This propeller turns anticlockwise, seen from above, on a small freestyle drone. Each craft carries two, so 1,000 a year plus crash spares.

It should lift 14 N near 28,000 rpm from about 0.146 N m, and survive 30,000 rpm. Crashes shouldn't shatter it.

It sits on a flat metal seat, 12 mm across, with radial grooves whose lands bite into the hub and carry the torque. A 5 mm stud rises 16.5 mm from the seat; its thread starts 4 mm up. A lock nut, 7.1 mm high with an 11.8 mm flange, clamps the hub from above and must have thread all the way through. The next rotor's axis is 153 mm away, with a propeller of the same diameter on it, and we want at least 20 mm between tips. Nothing else is in reach of the blades above the seat.

The tip gap allows 133 mm; I take 132, because a large disc gives the thrust for least power. Three blades have their widest chord near 21 mm radius and a pitch of about 87 mm over the outer third. Thrust and torque need a test stand.

Polycarbonate is tough in a crash and can be injection moulded. Each blade weighs about 1.1 g at 29 mm radius, so at 30,000 rpm it pulls with 320 N. Over some 22 mm² at the hub that is 15 MPa, against a yield near 60; bending adds to it. Blades thin from 2.4 mm near the hub to 0.9 mm at the tip, with a 0.35 mm trailing edge that still fills. A 0.8 mm blend eases the root.

The hub is 14 mm across and 7 mm high, so the nut starts well inside the thread and the stud stands 2.4 mm out of it. Its bore is 5.1 mm. Three pockets from below, between the blades, thin the hub's wall against sink marks.

The model, in CadQuery:

```python
"""Propeller CCW."""

import math
import cadquery as cq

EDGE = 0.3  # lead-in chamfer
PROP_D = 132  # the largest of the five-inch class
BLADES, PROP_HUB_D, PROP_HUB_H, PROP_BORE, DRAFT = 3, 14, 7, 5.1, 1
BLADE_CAMBER, TIP_R, ROOT_BLEND, TRAILING_EDGE = 0.04, 3, 0.8, 0.35
BLADE = [(4, 4.2, 4.7, -4.4, 1.3, 2.9), (12, 6.2, 5.6, -6.2, 0.6, 2.4), (21, 7.6, 6, -8, 0, 1.9), (30, 7.8, 6, -7.1, 0.6, 1.7),
         (39, 7.3, 5.8, -5.3, 1.7, 1.5), (48, 6.5, 5.6, -3.8, 2.6, 1.3), (57, 5.4, 5.5, -2.7, 3.5, 1.2), (PROP_D / 2, 3.8, 5.4, -2, 4.2, 0.9)]
AEROFOIL = [(0.02, 0.45), (0.08, 0.78), (0.2, 0.97), (0.4, 1), (0.6, 0.95), (0.8, 0.7), (1, 0)]  # place on the chord, share of the thickness
HUB_POCKET, HUB_POCKET_DEPTH = 2.2, 5.2  # cored from below, between the blades


def camber_point(row, t, lift=0):
    """A point of a blade section: t runs from the leading edge (0) to the trailing edge (1)."""
    r, lead_y, lead_z, trail_y, trail_z, _ = row
    arch = 4 * BLADE_CAMBER * (lead_y - trail_y) * t * (1 - t)
    return cq.Vector(r, lead_y + (trail_y - lead_y) * t, lead_z + (trail_z - lead_z) * t + arch + lift)


def blade_section(row):
    """One curve from the trailing edge round the nose and back."""
    half = lambda t, share: (share * (row[5] - TRAILING_EDGE * t) + TRAILING_EDGE * t) / 2
    upper, lower = ([camber_point(row, t, side * half(t, share)) for t, share in AEROFOIL] for side in (1, -1))
    knots = [math.sqrt(t) for t, _ in AEROFOIL]
    skin = cq.Edge.makeSpline([*upper[::-1], camber_point(row, 0), *lower], parameters=[-k for k in knots[::-1]] + [0] + knots)
    return cq.Wire.assembleEdges([skin, cq.Edge.makeLine(lower[-1], upper[-1])])


def hub_pockets():
    cone = cq.Solid.makeCone(HUB_POCKET / 2, HUB_POCKET / 2 - 0.12, HUB_POCKET_DEPTH)
    return cq.Workplane("XY").polarArray((PROP_HUB_D + PROP_BORE) / 4, 180 / BLADES, 360, BLADES).eachpoint(cone)


tip, lead, trail = BLADE[-1][0] - 0.1, BLADE[-1][1], BLADE[-1][3]
lean, half = PROP_HUB_H / 2 * math.tan(math.radians(DRAFT)), PROP_HUB_H / 2

outline = (
    cq.Workplane("XY", origin=(0, 0, -2))
    .polyline([(0, -20), (tip - 12, -20), (tip - 3, trail - 2), (tip, trail + 0.6), (tip, lead - 0.6),
               (tip - 6, lead + 3), (tip - 12, 20), (0, 20)])
    .close()
    .extrude(PROP_HUB_H + 4)
    .edges(cq.selectors.NearestToPointSelector((tip, trail + 0.6, half)))
    .fillet(1.5)
    .edges(cq.selectors.NearestToPointSelector((tip, lead - 0.6, half)))
    .fillet(TIP_R)
)
blade = cq.Workplane(obj=cq.Solid.makeLoft([blade_section(row) for row in BLADE])).intersect(outline)
blades = cq.Workplane("XY").polarArray(0, 0, 360, BLADES).eachpoint(blade.val())


def on_hub(edge):
    return all(abs(math.hypot(p.x, p.y) - PROP_HUB_D / 2) < 0.1 for p in edge.positions([0, 0.5, 1]))


propeller = (
    cq.Workplane("XZ")
    .polyline([(PROP_BORE / 2 + EDGE, 0), (PROP_HUB_D / 2 - lean, 0), (PROP_HUB_D / 2, half), (PROP_HUB_D / 2 - lean, PROP_HUB_H),
               (PROP_BORE / 2, PROP_HUB_H), (PROP_BORE / 2, EDGE)])
    .close()
    .revolve(360, (0, 0, 0), (0, 1, 0))
    .union(blades)
)
propeller = (
    propeller.edges()
    .filter(lambda edge: edge.geomType() == "BSPLINE" and on_hub(edge))
    .fillet(ROOT_BLEND)
    .cut(hub_pockets())
)

result = propeller
```
